The cover closes the gear room of a servo reducer and carries the input shaft's bearing. Heights start at its face on the motor adapter.

- Adapter: bore 40 H7 below zero, free for 2.5 mm; four M4 screws on 49, one at 0°, and a 3 mm dowel at 45°.
- Input bearing: outside 32, from 2.5 to 12.5. Thrust is 210 N either way, three times that in a stop.
- A retaining plate, 49 across and 3 thick, clamps the bearing with four M3 screws on 40, the first at 22.5°.
- Shaft seal: outside 30, 4 wide, below the bearing, on a 22 mm shaft.
- Housing joint at 24.5: twelve M3 × 20 screws on 63 from the motor side, a 3 mm dowel at 15°, and a 57 mm centring ring that reaches 4 mm in and seals against the cover's bore with an O-ring.
- A 48 mm nut turns above height 16.
- IP65; low mass; 1,200 a year.

The main load is the input bearing's thrust, 3 × 210 = 630 N in a stop, so aluminium 6061-T6 is enough and saves mass. The cover is turned from bar, with the centring bore and bearing seat cut in one holding, then drilled from both sides and anodised black. The 57 and 32 mm bores and the 40 mm spigot are masked, since the film would change their diameters by about 0.01 mm, as much as their fits.

The seats step down from the gear side: 57 mm for the centring ring, 50 mm for the plate, 32 mm for the bearing and 30 mm for the seal, which stops on a 0.8 mm lip. The plate's floor lies at 12.35, so the bearing stands 0.15 mm proud and is truly clamped. The main floor at 15.5 leaves the nut 0.5 mm.

Outside, the neck narrows to 56 mm so that the twelve screw heads can sit beside it. Each screw passes 14 mm of cover and enters the housing by 6 mm. All threaded holes are blind, so none leaks grease.

CAD program (CadQuery, mm):

```python
"""Rear cover."""

import math
import cadquery as cq

EDGE = 0.3  # broken edges
LEAD_IN = 0.5  # at pilots, seats and shaft ends
PRESS = 0.02  # interference of the adapter's dowel in the cover
PILOT_PRESS = 0.01  # of the centring ring in the cover
SEAT_PRESS = 0.005  # at the input bearing's outer ring: bore K5 to K6
PILOT_PLAY = 0.01  # off the cover's spigot in the adapter
PITCH = {3: 0.5, 4: 0.7, 5: 0.8}  # ISO 261 coarse threads
CLEARANCE = {3: 3.4, 4: 4.5, 5: 5.5}  # ISO 273 medium holes
TAP_RUN_OUT = 3  # pitches of drilled hole under a thread
DRILL_POINT = 140
INPUT_OD = 32
INPUT_W = 10
INPUT_SEAL_OD = 30
ADAPTER_BORE = 40  # H7
ADAPTER_PCD = 49
ADAPTER_SCREW = 4
ADAPTER_SCREWS = 4
ADAPTER_DOWEL_ANGLE = 45
DOWEL_D = 3
DOWEL_HOLE_DEPTH, DOWEL_PLAY = 5.5, 0.02  # the adapter's dowel is pressed into the cover, the housing's is free in it
COVER_H = 24.5
BODY_D = 68
NECK_D, NECK_H = 56, 10.5
BEAD_D, BEAD_H, BEAD_SLOPE_H = 70, 2, 0.8
COVER_SPIGOT_L = 2.5
COVER_FLOOR = 15.5
COVER_LIP_D, COVER_LIP_T = 26, 0.8  # the input seal stops on it
INPUT_BEARING_AT = 2.5
INPUT_SEAL_AT = COVER_LIP_T - COVER_SPIGOT_L
RETAINER_D = 49
RETAINER_NIP = 0.15  # by which the bearing's outer ring stands proud: more than its width may fall short
RETAINER_PCD = 40
RETAINER_SCREW = 3
RETAINER_SCREWS = 4
RETAINER_ANGLE = 22.5
RETAINER_THREAD_DEPTH = 8
RETAINER_ROOM_D, RETAINER_FLOOR = RETAINER_D + 1, INPUT_BEARING_AT + INPUT_W - RETAINER_NIP
COVER_PCD, COVER_SCREW, COVER_SCREWS = 63, 3, 12
COVER_DOWEL_ANGLE = 15
ADAPTER_THREAD_DEPTH = 8.5
SPIGOT_D = 57


def polar(radius, angle):
    return radius * math.cos(math.radians(angle)), radius * math.sin(math.radians(angle))


def circle_places(pcd, count, start=0):
    return [polar(pcd / 2, start + 360 * k / count) for k in range(count)]


def chamfered(corners):
    """An outline of (diameter, z) or (diameter, z, chamfer) corners, as (radius, z) points."""
    plain, points = [cq.Vector(c[0] / 2, c[1]) for c in corners], []
    for k, (corner, here) in enumerate(zip(corners, plain)):
        neighbours = (plain[k - 1], plain[(k + 1) % len(plain)])
        points += [here + (other - here).normalized() * corner[2] for other in neighbours] if len(corner) > 2 else [here]
    return [(p.x, p.y) for p in points]


def turned(*corners):
    """A round piece, revolved about Z from its half section."""
    return cq.Workplane("XZ").polyline(chamfered(corners)).close().revolve(360, (0, 0), (0, 1))


def tap_drill(thread):
    return thread - PITCH[thread]


def tap_drill_depth(thread, depth):
    return depth + TAP_RUN_OUT * PITCH[thread]


def point_length(d):
    return d / 2 / math.tan(math.radians(DRILL_POINT / 2))


def blind_hole(d, depth, mouth=EDGE):
    """A drilled hole from z = 0 down, with its chamfer and the drill's point."""
    return turned((0, 0), (d + 2 * mouth, 0), (d, -mouth), (d, -depth), (0, -depth - point_length(d)))


def tapped_hole(thread, depth):
    """A blind thread from z = 0 down, at its major diameter, over the rest of the drilled hole."""
    core, floor = tap_drill(thread), -tap_drill_depth(thread, depth)
    return turned((0, 0), (thread, 0), (thread, -depth), (core, -depth), (core, floor), (0, floor - point_length(core)))


def from_below(hole):
    """The hole for a face that looks down."""
    return hole.rotate((0, 0, 0), (1, 0, 0), 180)


def at(z, places, hole):
    """The hole repeated at places on the level z."""
    return cq.Workplane("XY", origin=(0, 0, z)).pushPoints(places).eachpoint(hole, True)


COVER_PLACES = circle_places(COVER_PCD, COVER_SCREWS)
ADAPTER_PLACES = circle_places(ADAPTER_PCD, ADAPTER_SCREWS)
RETAINER_PLACES = circle_places(RETAINER_PCD, RETAINER_SCREWS, RETAINER_ANGLE)
COVER_DOWEL_PLACE = polar(COVER_PCD / 2, COVER_DOWEL_ANGLE)
ADAPTER_DOWEL_PLACE = polar(ADAPTER_PCD / 2, ADAPTER_DOWEL_ANGLE)

spigot_d, pilot_d, seat_d = ADAPTER_BORE - PILOT_PLAY, SPIGOT_D - PILOT_PRESS, INPUT_OD - SEAT_PRESS
cover = turned(
    (COVER_LIP_D, -COVER_SPIGOT_L), (spigot_d, -COVER_SPIGOT_L, LEAD_IN), (spigot_d, 0), (NECK_D, 0, LEAD_IN), (NECK_D, NECK_H),
    (BEAD_D, NECK_H), (BEAD_D, NECK_H + BEAD_H), (BODY_D, NECK_H + BEAD_H + BEAD_SLOPE_H), (BODY_D, COVER_H),
    (pilot_d, COVER_H, LEAD_IN), (pilot_d, COVER_FLOOR), (RETAINER_ROOM_D, COVER_FLOOR, EDGE), (RETAINER_ROOM_D, RETAINER_FLOOR),
    (seat_d, RETAINER_FLOOR, LEAD_IN), (seat_d, INPUT_BEARING_AT), (INPUT_SEAL_OD, INPUT_BEARING_AT, EDGE), (INPUT_SEAL_OD, INPUT_SEAL_AT), (COVER_LIP_D, INPUT_SEAL_AT))
screw_holes = cq.Workplane("XY").pushPoints(COVER_PLACES).circle(CLEARANCE[COVER_SCREW] / 2).extrude(COVER_H + 1)

result = (
    cover
    .cut(at(RETAINER_FLOOR, RETAINER_PLACES, tapped_hole(RETAINER_SCREW, RETAINER_THREAD_DEPTH)))
    .cut(screw_holes)
    .cut(at(COVER_H, [COVER_DOWEL_PLACE], blind_hole(DOWEL_D + DOWEL_PLAY, DOWEL_HOLE_DEPTH)))
    .cut(at(0, ADAPTER_PLACES, from_below(tapped_hole(ADAPTER_SCREW, ADAPTER_THREAD_DEPTH))))
    .cut(at(0, [ADAPTER_DOWEL_PLACE], from_below(blind_hole(DOWEL_D - PRESS, DOWEL_HOLE_DEPTH))))
)
```
